This compound gear turns on a fixed 1.5 mm pin in a servo, greased. Heights are from the motor deck.

Driving it: an 11-tooth brass pinion, module 0.3, 25 degrees, shift +0.25, 9.0 mm away, free from 2.3 to 4.4. It needs 49 teeth against it. Driven by it: a 31-tooth wheel, module 0.45, 25 degrees, shift -0.2, also 9.0 mm away, from 9.8 to 13.2. It needs 9 teeth. Torque at stall is 24 mN m in and 98 mN m out.

The pin stands on a post of radius 2.0 at most, which ends at 7.0. Below 4.0 the post widens to a hood that reaches 3.24 from the pin's axis. Between 4.6 and 9.8 a neighbouring pinion comes within 5.05 of the axis. A wheel 14.75 across turns below 2.3. The cover's stop face is at 13.4. Expect 50 °C. We make 30,000 a year.

The large wheel has to run low and the small pinion high, with a fixed hood and post in between. So the gear is a hat: the wheel is its brim, the crown clears the hood, and the pinion stands on top.

The brim is 1.7 mm wide and starts at 2.6, clear of the wheel below. The crown's wall is 1 mm and its outer radius about 4.6 mm, which passes between the hood inside and the neighbouring pinion outside. The gear rests on the post at 7.0 and bears on the pin over the 6.2 mm above it, so it can't tip easily.

At stall the nine small teeth carry about 0.098 / 0.002025 = 48 N, with friction's share already taken, too much for plain acetal, so it is PBT with 30% glass. A shift of +0.2 thickens their feet and leaves 0.78 mm under the roots. The 1.55 mm bore runs free on the pin. Both sets of teeth pull from one half of the mould, which keeps them true to each other.

CAD program (CadQuery, mm):

```python
"""Second gear. Its z = 0 is the brim's underside, 2.6 above the motor deck.

Names that end in _Z are heights above the servo's underside, where the motor deck lies at 22.7.
"""

import cadquery as cq
from math import acos, cos, pi, radians, sin, tan

DRAFT = 0.6  # degrees
ROOT_R = 0.35  # fillet of inside corners
STAGES = ((9, 48, 0.3, 0.42, 20, 0.07), (11, 49, 0.3, 0.25, 25, 0.05), (9, 31, 0.45, 0.2, 25, 0.06), (12, 28, 0.55, 0.15, 22.5, 0.055))
ROOT_RISE = 0.4  # height in modules at which the round root runs into the flank
GEAR1_Z, GEAR_GAP, END_PLAY = 23.8, 0.3, 0.2
FACES = (1.2, 1.7, 3.4, 4.9)  # face widths of the four wheels
GEAR2_Z = GEAR1_Z + FACES[0] + GEAR_GAP
OUTPUT_Z = GEAR2_Z + FACES[1] + GEAR_GAP
WHEEL3_Z = OUTPUT_Z + FACES[3] + GEAR_GAP
TRAIN_TOP_Z = WHEEL3_Z + FACES[2]
HAT_R, HAT_WALL, HUB_R = 4.6, 1, 1.6  # gear 2
FAR_PIN = (1.5, 10)
PIN_LEAD = 0.15
GEAR2_RUN = 0.05
POST_Z = 29.7
LEAD_IN = 0.3
SLOPE = tan(radians(DRAFT))


def polar(radius, angle):
    return radius * cos(angle), radius * sin(angle)


def tip_radius(stage, wheel):
    pinion_teeth, wheel_teeth, module, shift, *_ = STAGES[stage]
    return module * (wheel_teeth / 2 + 1 - shift if wheel else pinion_teeth / 2 + 1 + shift)


def teeth(stage, wheel, z=0):
    """Involute teeth with round roots. A pinion has a tooth on +x; a wheel has a gap on -x and carries the backlash."""
    pinion_teeth, wheel_teeth, module, shift, pressure_angle, backlash = STAGES[stage]
    count, shift = (wheel_teeth, -shift) if wheel else (pinion_teeth, shift)
    alpha, pitch_r, step = radians(pressure_angle), module * count / 2, 2 * pi / count
    base_r, tip_r, root_r = pitch_r * cos(alpha), tip_radius(stage, wheel), pitch_r - module * (1.25 - shift)
    foot_r = max(base_r, root_r + ROOT_RISE * module)
    thickness = module * (pi / 2 + 2 * shift * tan(alpha)) - (backlash if wheel else 0)
    flank = []
    for share in (0, 0.2, 0.55, 1):
        radius = foot_r + share * (tip_r - foot_r)
        roll = acos(min(base_r / radius, 1))
        flank.append((radius, thickness / (2 * pitch_r) + tan(alpha) - alpha - tan(roll) + roll))
    first = pi + step / 2 if wheel else 0
    outline = cq.Workplane("XY", origin=(0, 0, z)).moveTo(*polar(foot_r, first - flank[0][1]))
    for middle in (first + k * step for k in range(count)):
        rising = [polar(radius, middle - half) for radius, half in flank]
        falling = [polar(radius, middle + half) for radius, half in reversed(flank)]
        outline = (
            outline.spline(rising[1:], includeCurrent=True)
            .lineTo(*falling[0])
            .spline(falling[1:], includeCurrent=True)
            .threePointArc(polar(root_r, middle + step / 2), polar(foot_r, middle + step - flank[0][1]))
        )
    return outline.close()


def turned(*points):
    """A half section (radius, height) revolved about the z axis."""
    return cq.Workplane("XZ").polyline(points).close().revolve(360, (0, 0, 0), (0, 1, 0))


def pin_bore(pin, play, bottom, top):
    radius = (pin[0] + play) / 2
    return turned((0, bottom), (radius + PIN_LEAD, bottom), (radius, bottom + PIN_LEAD), (radius, top), (0, top))


hub, crown_top, top = (z - GEAR2_Z for z in (POST_Z, WHEEL3_Z - GEAR_GAP, TRAIN_TOP_Z))
lean, inside = crown_top * SLOPE, crown_top - HAT_WALL

# the hat covers the frame's hood and lifts the pinion to the 31-tooth wheel
hat = turned((0, 0), (HAT_R + lean, 0), (HAT_R, crown_top - LEAD_IN), (HAT_R - LEAD_IN, crown_top), (0, crown_top))
hollow = (
    turned((0, 0), (HAT_R - HAT_WALL + lean, 0), (HAT_R - HAT_WALL, inside),
           (HUB_R + END_PLAY, inside), (HUB_R, hub), (0, hub))
    .faces(">Z").edges().fillet(ROOT_R)
)

result = (
    teeth(1, True).extrude(FACES[1])
    .union(hat)
    .cut(hollow)
    .union(teeth(2, False, crown_top).extrude(top - crown_top))
    .cut(pin_bore(FAR_PIN, GEAR2_RUN, hub, top))
)
```
